A servo motor drives a robot's shoulder by a short belt, and needs a mount that can be shifted to tension it. Positions are from the reducer's axis, x toward the motor, seen from the motor's side.

- Motor: 60 square, 1.8 kg, 114 long, axis at x = 50. Pilot 50 diameter, four M4 screws on a 70 circle, at 45°.
- Four posts with M4 threads at (37, ±39) and (72, ±39).
- On the first pair, eccentric bushes 7.9 across push the mount 1 mm either way along x. They also swing up to 1 mm inward along y.
- A cable tube, 28 across, stands on the reducer's axis and reaches past the posts' tops.
- A spacer with an M4 stud, for a cable clip, stands at (55, 39).
- Belt pull about 90 N.
- 300 needed yearly.

This is a flat plate with accurate holes, so I cut the outline from 6 mm 6061 on the laser, and bore, tap and slot it on the mill. The loads are small: the motor's weight gives 1.8 × 9.81 × 0.057 = 1 N·m. Thickness comes from the threads, as 6 mm is one and a half diameters of M4, and the motor can be screwed on without nuts.

The plate is 92 wide, to take the posts outside the motor's square. Toward the reducer it narrows and ends at x = 18, which leaves 4 mm to the cable tube and 3 when the plate is pushed fully back.

A 50 H7 bore centres the motor. At the first pair of posts the slots are 8 wide and run across the belt, so the bushes push the plate along x only. At the second pair they are 4.5 wide and run along the belt, with 1.5 mm of travel each way. One more M4 thread takes the clip's spacer.

The model, in build123d:

```python
"""Shoulder motor plate."""

import math
from collections import namedtuple
from functools import cache
from build123d import *

LEAD_IN = 0.5
CLEARANCE = {3: 3.4, 4: 4.5, 5: 5.5, 8: 8.4, 10: 11}
PITCH = {3: 0.5, 4: 0.7, 5: 0.8, 6: 1, 8: 1.25, 10: 1.5}
Motor = namedtuple("Motor", "watts brake square pilot circle screws shaft reach length bearing grams")
MOTOR_400 = Motor(400, 28, 60, 50, 70, 4, 14, 30, 114, 35, 1800)
Belt = namedtuple("Belt", "pitch width back line deep groove tip")
HTD_5M = Belt(5, 9, 1.6, 0.57, 2.2, 3.2, 0.45)
Stage = namedtuple("Stage", "belt small large centres m")
BIG_STAGE = Stage(HTD_5M, 30, 30, 50, 4)
PLATE = 6
TENSION = 3
ECCENTRIC = 1
Plate = namedtuple("Plate", "outline posts m anchors bush")
SHOULDER_PLATE = Plate([(18, 28), (28, 46), (81, 46)], [(37, 39), (72, 39)], 4, [(55, 39)], 8)


def ring_of(d, count, start=0, centre=(0, 0)):
    """Points of a bolt circle."""
    return [(centre[0] + d / 2 * math.cos(a), centre[1] + d / 2 * math.sin(a)) for a in (math.radians(start + 360 * k / count) for k in range(count))]


def turned(profile, plane=Plane.XY):
    """A solid of revolution about a plane's normal, from (radius, height) corners."""
    face = Face(Wire.make_polygon([plane.from_local_coords((r, 0, z)) for r, z in profile]))
    return Solid.revolve(face, 360, Axis(plane.origin, plane.z_dir))


Holes = namedtuple("Holes", "name plane points d depth kind above fine", defaults=("drill", 0, 0))
Seat = namedtuple("Seat", "name plane steps")


def mirrored(points):
    return [(x, side * y) for x, y in points for side in (1, -1)]


def tap_drill(m, fine=0):
    return m - fine if fine else {8: 6.8}.get(m, round(m - PITCH[m], 1))


def drill(*patterns):
    """Cuts these holes out of the part being built. Threads are plain, at the major diameter."""
    for holes in patterns:
        r, foot = holes.d / 2, -holes.depth
        profile = [(0, holes.above), (r, holes.above), (r, foot), (0, foot)]
        if holes.kind == "tap":
            core, end = tap_drill(holes.d) / 2, foot - 2 * PITCH[holes.d]
            profile[3:] = [(core, foot), (core, end), (0, end - 0.36 * core)]
        elif holes.kind == "sink":  # for an ISO 10642 head
            bore = CLEARANCE[holes.d] / 2
            profile[1:3] = [(1.12 * holes.d, 0), (bore, bore - 1.12 * holes.d), (bore, foot)]
        elif holes.kind == "ream":
            profile[3:] = [(r - 0.1, foot), (r - 0.1, foot - 1), (0, foot - 1 - 0.36 * r)]
        add([turned(profile, holes.plane.shift_origin(holes.plane.from_local_coords(p))) for p in holes.points], mode=Mode.SUBTRACT)


def bore(*seats):
    """Cuts these stepped seats, each with its lead-in, out of the part being built."""
    for seat in seats:
        mouth = seat.steps[0][0] / 2
        profile, top = [(0, 1), (mouth + LEAD_IN, 1), (mouth + LEAD_IN, 0)], LEAD_IN
        for d, depth, _ in seat.steps:
            profile, top = profile + [(d / 2, -top), (d / 2, -depth)], depth
        add(turned(profile + [(0, -top)], seat.plane), mode=Mode.SUBTRACT)


def cut_slot(plane, ends, width, depth):
    """Cuts a slot with round ends, between two points of a plane, out of the part being built."""
    with BuildSketch(plane) as slot:
        SlotCenterPoint((Vector(ends[0]) + Vector(ends[1])) / 2, ends[1], width)
    extrude(slot.sketch, amount=-depth, mode=Mode.SUBTRACT)


def motor_screws(motor, x=0):
    return ring_of(motor.circle, motor.screws, 45, (x, 0))


def plate_cuts(plate, motor, stage):
    top = Plane.XY.offset(PLATE)
    return (Seat("motor pilot", top.shift_origin((stage.centres, 0, PLATE)), [(motor.pilot, PLATE + 1, True)]),
            Holes("M4 screws", top, [(x, -y) for x, y in motor_screws(motor, stage.centres)] + plate.anchors, 4, PLATE, "tap through"))


def plate_slots(plate):
    """The ends and the width of the slots on which a plate slides to tension its belt, and of the cross slots in which its bushes push it."""
    pushed, sliding = (mirrored(posts) for posts in (plate.posts[:bool(plate.bush)], plate.posts[bool(plate.bush):]))
    return [([[(x - TENSION / 2, y), (x + TENSION / 2, y)] for x, y in sliding], CLEARANCE[plate.m]),
            ([[(x, y), (x, y - math.copysign(ECCENTRIC + 0.5, y))] for x, y in pushed], plate.bush)]


def plate_blank(plate, tube=0):
    """A motor plate's outline."""
    with BuildSketch() as blank:
        Polygon(*[(x, -y) for x, y in plate.outline], *plate.outline[::-1], align=None)
        fillet(vertices(), 4.5)
        if tube:
            Circle(tube / 2, mode=Mode.SUBTRACT)
    return blank.sketch.face()


def motor_plate(plate, motor, stage, tube=0):
    """The motor stands on its top face."""
    pilot, screws = plate_cuts(plate, motor, stage)
    with BuildPart() as part:
        extrude(plate_blank(plate, tube), amount=PLATE, dir=(0, 0, 1))
        for slots, width in plate_slots(plate):
            for ends in slots:
                cut_slot(screws.plane, ends, width, PLATE)
        bore(pilot)
        drill(screws)
    return part.part


@cache
def make_shoulder_motor_plate():
    return motor_plate(SHOULDER_PLATE, MOTOR_400, BIG_STAGE)


result = make_shoulder_motor_plate()
```
